Below the right side panel of a long machine bed, the rear half of the gap to the floor needs a cover, from the bed's middle to 3,650 mm. The panel's lower edge is 160 mm above the floor, with 6.5 mm holes at 174 high, 500, 1,992.5 and 3,485 mm from the middle, and the cover goes behind it; four cables up to 12 mm thick lie on the floor and pass underneath between 1,380 and 1,620 mm. It carries only itself and the odd kick, in a dusty hall, and 120 are needed a year.

A flat strip this long would flap, so the skirt is an angle: 121 mm high, with a 30 mm lip folded inward along the bottom. It is laser-cut from 2 mm DC01, bent once and powder coated.

Its lower edge stays 65 mm above the floor, so the 12 mm cables pass freely and can be laid before or after it. The upper edge reaches 186 and laps the panel by 26 mm, which leaves room for three clinch nuts M5 behind the panel's holes. The screws then go in from outside.

Toward the end, from 3,490 to 3,650 mm, the lower edge slopes up and the lip stops. Two openings, 240 x 40 with rounded corners, lie at 325 and 1,675 mm.

The part in build123d (millimetres):

```python
"""Rear skirt."""

from build123d import *

RIGHT = (1, 0, 0)
LEFT = (-1, 0, 0)
REAR = (0, 1, 0)
UP = (0, 0, 1)
ON_BASE = (Align.CENTER, Align.CENTER, Align.MIN)
SHEET = 2
CLINCH_HOLE = 6.4
SKIN_X, SKIN_END = 1465, -3985
SKIRT, SKIRT_END = [(1433, 65), (SKIN_X - SHEET, 65), (SKIN_X - SHEET, 186)], (-3650, -3490)
SKIRT_SLOT, SKIRT_SLOT_AT, SKIRT_SLOT_PITCH, SKIRT_SLOTS = (240, 40), (-350, 110), 1350, 4
EDGE_SCREW_Y = (500, -SKIN_END / 2, -SKIN_END - 500)
SKIRT_SCREW_Z = 174


def span(pair):
    return abs(pair[1] - pair[0])


def row(pitch, count, middle=0):
    return [middle + pitch * (k - (count - 1) / 2) for k in range(count)]


def facing(points, way, frame=Location()):
    """Places at the points, each with its z along way."""
    return [frame * Plane(p, x_dir=REAR if way[0] else RIGHT, z_dir=way).location for p in points]


def boss(points, way, d, long, mode=Mode.ADD):
    with Locations(*facing(points, way)):
        Cylinder(d / 2, long, align=ON_BASE, mode=mode)


def drill(points, way, d, deep):
    boss(points, way, d, deep, Mode.SUBTRACT)


def outline(points):
    with BuildSketch() as sketch:
        with BuildLine():
            Polyline(*points, close=True)
        make_face()
    return sketch.sketch


def along_x(sketch, x, mode=Mode.ADD):
    """Extrudes a (y, z) sketch over the pair x."""
    extrude(Plane.YZ.offset(min(x)) * sketch, span(x), dir=RIGHT, mode=mode)


def along_y(sketch, y, mode=Mode.ADD):
    """Extrudes an (x, z) sketch over the pair y."""
    extrude(Plane.XZ.offset(-min(y)) * sketch, span(y), dir=REAR, mode=mode)


def inset(points, by):
    """The open polyline that runs parallel to the points, on their left."""
    points = [Vector(p) for p in points]
    lefts = [Vector(UP).cross(b - a).normalized() for a, b in zip(points, points[1:])]
    moved = [p + (a + b) * (by / (1 + a.dot(b))) for p, a, b in zip(points, [lefts[0], *lefts], [*lefts, lefts[-1]])]
    return [(p.X, p.Y) for p in moved]


def folded(points, thick=SHEET, radius=None):
    """Section of a folded sheet that lies on the left of its mould line; the inside radius is one thickness."""
    radius, other = radius or thick, inset(points, thick)
    with BuildSketch() as section:
        add(outline([*points, *other[::-1]]))
        for a, b, c, twin in zip(points, points[1:], points[2:], other[1:]):
            turns_left = (Vector(b) - Vector(a)).cross(Vector(c) - Vector(b)).Z > 0
            inside, outside = (twin, b) if turns_left else (b, twin)
            fillet(section.vertices().sort_by_distance((*inside, 0))[0], radius)
            fillet(section.vertices().sort_by_distance((*outside, 0))[0], radius + thick)
    return section.sketch


way = 1

(_, low), (face, high) = SKIRT[1:]
far, near = (-way * y for y in SKIRT_END)
with BuildPart() as strip:
    along_y(folded(SKIRT), (far, way))
    along_x(outline([(far, high - 10), (near, low + 14), (near, low), (far, low)]), (SKIRT[0][0], face), Mode.SUBTRACT)
    with BuildSketch(Plane.YZ.offset(face)):
        with Locations(*[(y, SKIRT_SLOT_AT[1]) for y in row(SKIRT_SLOT_PITCH, SKIRT_SLOTS, SKIRT_SLOT_AT[0]) if way * y > 0]):
            RectangleRounded(*SKIRT_SLOT, 8)
    extrude(amount=-SHEET, mode=Mode.SUBTRACT)
    drill([(face, way * y, SKIRT_SCREW_Z) for y in EDGE_SCREW_Y], LEFT, CLINCH_HOLE, SHEET)

result = strip.part
```
